Design the worm for a sensor head's axes, one for pan and one for tilt, 120 a year in all. It drives a bought bronze wheel of 60 teeth, module 1, 63 mm over its tips, 20° pressure angle, right-handed, at 60:1 and 37 mm between centres, with 0.1 mm backlash. A stepper gives it up to 0.85 N·m, and the wheel then gives 14 N·m. The axis must stay put with the power off.

Counting along the worm from the point nearest the wheel's axis, ball bearings 698 (8 × 19 × 6) fill −25 to −19 and 24 to 30. Between them there is room 19 across. Beyond the second bearing a pulley or coupling with a 5 mm bore and a set screw sits on the shaft, up to 42. It runs in grease at 400 rpm at most.

Sixty to one on 60 teeth means a single start. The wheel's pitch radius is 30, so 37 between centres leaves a 14 mm pitch diameter. The lead angle is then atan(1/14) = 4.1°, low enough for the worm to lock itself.

The thread is 16 over its tips and 11.5 at the root, and 24 long. The wheel's tip circle crosses the pitch line over 19 mm, so the full thread between the chamfered ends covers it.

The wheel pushes back with 14 / 0.03 = 467 N along the axis. Shoulders 11 across pass that to the bearings on their 8 mm journals. The drive end is 4.99, with a flat 0.5 deep for the set screw; at 0.85 N·m it is twisted at under 50 MPa.

I use 42CrMo4, turned and threaded. The flanks are hardened and polished to slide on bronze, and the journals are ground.

The model, in CadQuery:

```python
"""Worm."""

import math
import cadquery as cq

MODULE = 1
WORM_D = 14
BACKLASH = 0.1
BLOCK_HALF = 28


def tan(angle):
    return math.tan(math.radians(angle))


def outline(section):
    """A turned section as (radius, z). A corner is (diameter, z) or (diameter, z, chamfer)."""
    points = []
    for k, corner in enumerate(section):
        here, before, after = (cq.Vector(c[0] / 2, c[1]) for c in (corner, section[k - 1], section[(k + 1) % len(section)]))
        cut = [here + (other - here).normalized() * corner[2] for other in (before, after)] if len(corner) > 2 else [here]
        points += [(p.x, p.y) for p in cut]
    return points


def turned(section):
    """Revolves a section about Z."""
    return cq.Workplane("XZ").polyline(outline(section)).close().revolve(360, (0, 0, 0), (0, 1, 0))


LEAD, WORM_TIP, WORM_ROOT, WORM_L = math.pi * MODULE, WORM_D + 2 * MODULE, WORM_D - 2.5 * MODULE, 24
WORM_GROOVE = LEAD / 2 + BACKLASH / 2 - 2.5 * MODULE * tan(20)  # width at the root
WORM_PILOT = (19.02, 2)  # the second bearing stands out of its housing into a seat of this diameter and depth
WORM_BEARINGS = (-25, BLOCK_HALF + WORM_PILOT[1] - 6)
WORM_END = 42
WORM_FLAT = 31
WORM = [(0, WORM_BEARINGS[0]), (8, WORM_BEARINGS[0], 0.4), (8, WORM_BEARINGS[0] + 6), (11, WORM_BEARINGS[0] + 6), (11, -WORM_L / 2), (WORM_TIP, -WORM_L / 2, 1.5), (WORM_TIP, WORM_L / 2, 1.5),
        (11, WORM_L / 2), (11, WORM_BEARINGS[1]), (8, WORM_BEARINGS[1]), (8, WORM_BEARINGS[1] + 6, 0.4), (4.99, WORM_BEARINGS[1] + 6), (4.99, WORM_END, 0.4), (0, WORM_END)]


def make_worm():
    """Right-handed, single start; a crest faces +x at z = 0."""
    r, top, first = WORM_ROOT / 2, WORM_TIP / 2 + 0.2, -5.5 * LEAD
    wide = WORM_GROOVE / 2 + (top - r) * tan(20)
    turn = (
        cq.Workplane("XZ")
        .polyline([(r, -WORM_GROOVE / 2), (top, -wide), (top, wide), (r, WORM_GROOVE / 2)])
        .close()
        .sweep(cq.Wire.makeHelix(LEAD, LEAD, r), isFrenet=True)
    )
    part = turned(WORM)
    for k in range(1, 10):
        part = part.cut(turn.translate((0, 0, first + k * LEAD)))
    flat = (
        cq.Workplane("XY", origin=(-2.5, 0, WORM_FLAT))
        .rect(1, 6)
        .extrude(WORM_END - WORM_FLAT)
    )
    return part.cut(flat)


result = make_worm()
```
